- **Task:** let an M4 bolt clamp a tie plate to a thin-walled post without crushing the post.
- **Post:** rectangular aluminium tube, 38.1 mm deep along the bolt, with 1.6 mm walls. Holes of 8.1 mm go through both walls.
- **Tie plate:** its rear face must stand 10 mm in front of the post, clear of sliding pads.
- **Behind the post:** a washer of 12 mm outside diameter and 4.3 mm bore, then a nut.
- **Side room:** the bolt's axis can be as close as 6.6 mm to the post's side, and another post slides just beyond.
- **Clamping force:** up to 4 kN.
- It should stay with the post while the mast is assembled.
- The robot needs 14, and one robot is built a year.

Two jobs fall on the same bolt: supporting the tube's walls and spacing the plate. One turned piece with a shoulder does both, and it cannot fall through the post during assembly. It can still slide out at the front, as the shank is 0.1 mm loose in its holes, so tape the head to the post until the tie plate goes on.

The 8 mm shank passes through both walls and is 38.0 mm long, 0.1 mm less than the tube's depth. The washer therefore grips the tube first, squeezes it by that 0.1 mm, and then lands on the sleeve. Any further tightening loads the sleeve alone. Extruded tube can be 0.2 mm or more off its nominal depth, though, and a shank longer than the tube is deep would leave the post loose. So measure the posts at their holes before the sleeves are turned, and make each shank 0.1 mm shorter than its post is deep. The model below does this from `POST_DEPTH`: enter each post's measured depth there. It stands at the nominal 38.1 mm until the tube is in hand.

With a 4.5 mm bore the shank has 34 mm² of metal, so 4 kN gives 116 MPa. At the tip the chamfer leaves 25 mm², and there it is 161 MPa. Aluminium 6061-T6 carries that and is lighter than steel.

The head is 10 mm long to set the plate's distance. Its 12 mm diameter bears on the wall around the hole, yet stays 0.6 mm inside the post's side at the tightest place. A 0.4 mm chamfer helps the shank find the second hole.

CAD program (build123d, mm):

```python
"""Mast crush sleeve."""

from build123d import *

UP = (Align.CENTER, Align.CENTER, Align.MIN)
CLEAR = {3: 3.4, 4: 4.5, 5: 5.5, 6: 6.6, 8: 9, 10: 11}
SHEET = 4
SPACER_D = 12
CRUSH_D = 8
CRUSH_PLAY = 0.1
FOOT_X = 355
UPRIGHT_DEPTH = 38.1
POST_DEPTH = UPRIGHT_DEPTH  # enter the depth measured at the post's holes
MAST_FRONT = FOOT_X - UPRIGHT_DEPTH / 2
PAD_T = 6
TIE_BACK = MAST_FRONT - PAD_T - SHEET


def rod(d, start, end, mode=Mode.ADD):
    """A round feature on the z axis."""
    with Locations((0, 0, start)):
        Cylinder(d / 2, end - start, align=UP, mode=mode)


head_d = SPACER_D
head = MAST_FRONT - TIE_BACK
bore = CLEAR[4]

with BuildPart() as bush:
    rod(CRUSH_D, CRUSH_PLAY - POST_DEPTH, 0)
    chamfer(bush.edges().sort_by(Axis.Z)[0], 0.4)
    rod(head_d, 0, head)
    rod(bore, -POST_DEPTH, head, Mode.SUBTRACT)

result = bush.part
```
